The door of a machine's electrical compartment shuts against this rim, which fills the border of an opening 470 mm wide and 570 mm high between steel tubes. Measured from the opening's front and lower tubes, a 19 mm cam lock has its axis 37 mm in and 283 mm up, and its cam reaches 30 mm toward the front tube and grips 22 mm behind the door's outer face; a safety switch, 13 mm wide and 36 mm tall with two M3 screws 22 mm apart, is centred 18 mm in and 510 mm up. A foam seal 9 mm wide runs all round within 14 mm of the tubes and is pressed from 6 to 4 mm by the door's edge, which is folded 15 mm deep, while a mounting plate of 450 x 510 mm must still pass through edge first; we build 40 a year.

One flat frame carries the seal, the switch and the lock's pull. It is laser-cut in one piece from S235 sheet, so the seal crosses no joints, then welded to the tubes and powder-coated.

The thickness follows from the door: 22 mm to the cam, less 15 mm of folded edge and 4 mm of pressed seal, leaves 3 mm. That also gives the switch's M3 screws six turns of thread.

The rim's inner edge lies 25 mm from the tubes, and there is little choice. The switch reaches 18 + 6.5 = 24.5 mm from the tube, and the lock's barrel begins at 37 − 9.5 = 27.5 mm. The cam then overlaps the rim by 18 mm.

The window is 420 x 520 mm with 5 mm corner radii. Its height clears the 510 mm plate by 10 mm; the plate is wider than the window, which is why it goes through edge first.

The rim measures 469 x 569 mm outside. At 470 x 570 mm, exactly as much as the opening, it would have no room to enter between welded tubes. The weld closes the 0.5 mm gap on each side; it is laid all round from behind, where no bead lifts the seal.

The model, in CadQuery:

```python
"""Door stop. A rim all round the bay's opening: it carries the seal, and the lock's cam turns behind it.

The origin lies on the face toward the door, at the door's middle: 235 mm from the front tube and 283 mm above the lower one.
x runs toward the front tube, y up and z out toward the door. DOOR_SWITCH_Y counts from the machine's middle, positive toward
the back; DOOR_SWITCH_Z and DOOR_Z count from the frame's underside.
"""

import cadquery as cq

FRAME_W = 550
FRAME_H = 650
TUBE = 40
SPAN_W = FRAME_W - 2 * TUBE
SPAN_H = FRAME_H - 2 * TUBE
DOOR_Z = 323
DOOR_STOP_W = 25  # from the tubes to the window
DOOR_STOP_GAP = 0.5  # lets the rim in between the tubes; the weld closes it
DOOR_STOP_T = 3
DOOR_STOP_R = 5
DOOR_SWITCH_Y = -217
DOOR_SWITCH_Z = 550
DOOR_SWITCH_HOLES = 22


def pair(apart):
    return (-apart / 2, apart / 2)


DOOR_SWITCH = (-DOOR_SWITCH_Y, DOOR_SWITCH_Z - DOOR_Z, 0)

opening = (
    cq.Workplane("XY", origin=(0, FRAME_H / 2 - DOOR_Z, 0))
    .rect(SPAN_W - 2 * DOOR_STOP_W, SPAN_H - 2 * DOOR_STOP_W)
    .extrude(-DOOR_STOP_T)
    .edges("|Z")
    .fillet(DOOR_STOP_R)
)

stop = (
    cq.Workplane("XY", origin=(0, FRAME_H / 2 - DOOR_Z, 0))
    .rect(SPAN_W - 2 * DOOR_STOP_GAP, SPAN_H - 2 * DOOR_STOP_GAP)
    .extrude(-DOOR_STOP_T)
    .cut(opening)
    .faces(">Z")
    .workplane(origin=DOOR_SWITCH)
    .pushPoints([(0, y) for y in pair(DOOR_SWITCH_HOLES)])
    .hole(3)
)

result = stop
```
